Twelve heat-shrink splice sleeves have to stay put in a fibre cassette, yet come out by hand for rework. They are 2.4 to 3 mm across and up to 60 mm long, and lie parallel to the cassette's x axis.

The holder sits on the cassette's flat floor, its middle 74 mm below the cassette's centre. Keep it between 50 and 98 mm from that centre. The next cassette's underside is 11 mm above the floor. No screws or holes are available in the floor there.

The sleeves weigh about half a gram each, so handling is the only real load. The fibres leave at both ends and mustn't be pinched. Dry indoor air, room temperature. Make 4,000 a year.

Twelve grooves side by side would take too much floor, so I use six, each two sleeves deep. At 6 mm pitch the block is 38.6 mm wide. It is 7.5 high: a 1 mm base and 6.5 mm of groove, enough for two 3 mm sleeves.

One size must grip sleeves from 2.4 to 3 mm, which calls for something soft. EPDM rubber does it. The grooves are 3.4 wide, clear of every sleeve, and only small nibs touch, 2.2 mm apart. A lead-in over the top 1 mm guides the sleeve between them.

Each groove has two pairs of nibs, 18 mm apart, so a sleeve can't swing. The block is 27 mm long, and the sleeves' ends and the fibres stay free.

Everything opens upward, so a two-part compression mould releases it. The flat underside takes adhesive tape.

The part in CadQuery (millimetres):

```python
"""Splice holder."""

import cadquery as cq

SPLICE_PITCH = 6
GROOVES = 6
SPLICE_L = 27
HOLDER_BASE, HOLDER_H, GROOVE_W = 1, 7.5, 3.4
NIB_GAP, NIB_L, NIB_PITCH, NIB_LEAD = 2.2, 3, 18, 1  # rubber nibs grip protectors of 2.4 to 3
LOW = (True, True, False)

width = (GROOVES + 1) * SPLICE_PITCH - GROOVE_W
grooves = (
    cq.Workplane("XY", origin=(0, 0, HOLDER_BASE))
    .rarray(1, SPLICE_PITCH, 1, GROOVES)
    .box(SPLICE_L, GROOVE_W, HOLDER_H, centered=LOW)
)
holder = cq.Workplane("XY").box(SPLICE_L, width, HOLDER_H, centered=LOW).cut(grooves)

# nibs, with a lead-in
half = [(NIB_GAP / 2, HOLDER_BASE), (NIB_GAP / 2, HOLDER_H - NIB_LEAD), (GROOVE_W / 2, HOLDER_H)]
gap = (
    cq.Workplane("YZ")
    .polyline(half + [(-y, z) for y, z in reversed(half)])
    .close()
    .extrude(SPLICE_L / 2, both=True)
)
nibs = cq.Workplane("XY").rarray(NIB_PITCH, 1, 2, 1).box(NIB_L, width, HOLDER_H, centered=LOW)
for i in range(GROOVES):
    nibs = nibs.cut(gap.translate((0, (i - (GROOVES - 1) / 2) * SPLICE_PITCH, 0)))

result = holder.union(nibs)
```
